A robot's upper arm is an aluminium casting, open on its outer side, where the wiring crosses two joints. This part closes it.

- Rim of the casting, from the lower joint's axis (0, 0): R88 there, R73 round (0, 245), and a waist 108 mm wide between heights 96 and 166, joined by hollow radii of 60 and 90 mm
- Ten M4 threads at (±71, 41), (±52.7, −62.8), (±48, 135), (±64.7, 227.7) and (±38.4, 299.9)
- Shoulder screws: shoulder Ø5.5, 4 mm from casting to head; head Ø8.5 × 2.4, to lie below the surface
- A foam seal on the rim is 1 mm thick when closed
- Splashes, wiping and students' knocks; temperature changes of 30 K
- Same paint as the arm
- 800 a year

The cover has to follow a curved rim, hide ten screw heads and take knocks, 800 times a year. That pays for a mould, and PC-ABS is tough and takes paint. Everything draws in one direction, so two plates are enough: 3° on the skirt and 1.5° in the wells.

Skirt and top are 2.5 mm thick, the walls round the wells 2 mm. Under each head the floor is 3 mm, which with the 1 mm seal fills the screw's 4 mm shoulder. At a height of 10 mm the heads lie 10 − 3 − 2.4 = 4.6 mm deep.

The screws stand only 6 mm from the edge. A closed well would leave a sliver of about 1 mm there, so all ten wells are open to the side.

The farthest screws are 363 mm apart in height. Over 30 K the plastic grows about 0.5 mm more than the casting. Holes of 6.4 mm on the 5.5 mm shoulders let it move. The top edge is rounded to 6 mm.

The part in CadQuery (millimetres):

```python
"""Upper arm cover."""

import math
import cadquery as cq


def polar(r, angle, at=(0, 0)):
    return at[0] + r * math.cos(math.radians(angle)), at[1] + r * math.sin(math.radians(angle))


UPPER_ARM = 245
J3_AT = (0, UPPER_ARM)
DRAFT = 1.5
COVER_WALL, COVER_FLOOR = 2.5, 3
GASKET = 1
SCREW_HEAD, SCREW_SHOULDER = 8.5, 5.5
COVER_HOLE = SCREW_SHOULDER + 0.9
HUB_R = 88
WAIST = 54
ARM_RIM = 92
ARM_COVER_H = 10
ARM_COVER_DRAFT, ARM_COVER_EDGE = 3, 6
TOP_HUB_R = 73
ARM = [(0, 0, HUB_R), (WAIST + 60, 96, -60), (WAIST + 90, 166, -90), (*J3_AT, TOP_HUB_R), (-WAIST - 90, 166, -90), (-WAIST - 60, 96, -60)]
# each screw with the direction of the nearest edge
ARM_SCREWS = (
    [(polar(HUB_R - 6, a), a) for a in (30, 150, 230, 310)]
    + [((6 - WAIST, 135), 180), ((WAIST - 6, 135), 0)]
    + [(polar(TOP_HUB_R - 6, a, J3_AT), a) for a in (-15, 55, 125, 195)]
)
RIM = ARM_RIM + GASKET


def arc_points(arcs, inset=0):
    """Start, middle and end of each arc (u, v, radius) of an outline, anticlockwise; a negative radius is hollow."""
    normals = [math.degrees(math.atan2(b[1] - a[1], b[0] - a[0]) - math.acos((a[2] - b[2]) / math.dist(a[:2], b[:2]))) for a, b in zip(arcs, arcs[1:] + arcs[:1])]
    bends = []
    for k, (u, v, r) in enumerate(arcs):
        start = normals[k - 1]
        sweep = (normals[k] - start) % 360 - (360 if r < 0 else 0)
        bends.append([polar(r - inset, start + sweep * share, (u, v)) for share in (0, 0.5, 1)])
    return bends


def arm_prism(start, end, inset, edge):
    """The arm's outline, extruded with draft toward its end and a rounded edge there."""
    bends = arc_points(ARM, inset)
    # seen from inside the arm, which is symmetric about x = 0
    profile = cq.Workplane(cq.Plane(origin=(0, start, 0), xDir=(-1, 0, 0), normal=(0, 1, 0))).moveTo(*bends[-1][2])
    for first, middle, last in bends:
        profile = profile.lineTo(*first).threePointArc(middle, last)
    return profile.close().extrude(end - start, taper=ARM_COVER_DRAFT).faces(">Y").edges().fillet(edge)


def cut_screw_wells(body, floor, wall):
    """Wells for the screw heads, or with wall the towers round them, open to the side."""
    top = ARM_COVER_H + 1
    r = SCREW_HEAD / 2 + 0.4 + wall + top * math.tan(math.radians(DRAFT))
    for at, angle in ARM_SCREWS:
        well = (
            cq.Workplane("XZ", origin=(0, RIM + top, 0))
            .center(*polar(7, angle, at))
            .slot2D(14 + 2 * r, 2 * r, angle)
            .extrude(top - floor, taper=DRAFT)
        )
        body = body.cut(well)
    return body


outside = arm_prism(RIM, RIM + ARM_COVER_H, 0, ARM_COVER_EDGE)
outside = cut_screw_wells(outside, COVER_FLOOR, 0)
holes = (
    cq.Workplane("XZ", origin=(0, RIM + ARM_COVER_H, 0))
    .pushPoints([at for at, _ in ARM_SCREWS])
    .circle(COVER_HOLE / 2)
    .extrude(ARM_COVER_H)
)
outside = outside.cut(holes)

inside = arm_prism(RIM - 1, RIM + ARM_COVER_H - COVER_WALL, COVER_WALL - 0.1, ARM_COVER_EDGE - COVER_WALL)
inside = cut_screw_wells(inside, -2, 2)

result = outside.cut(inside)
```
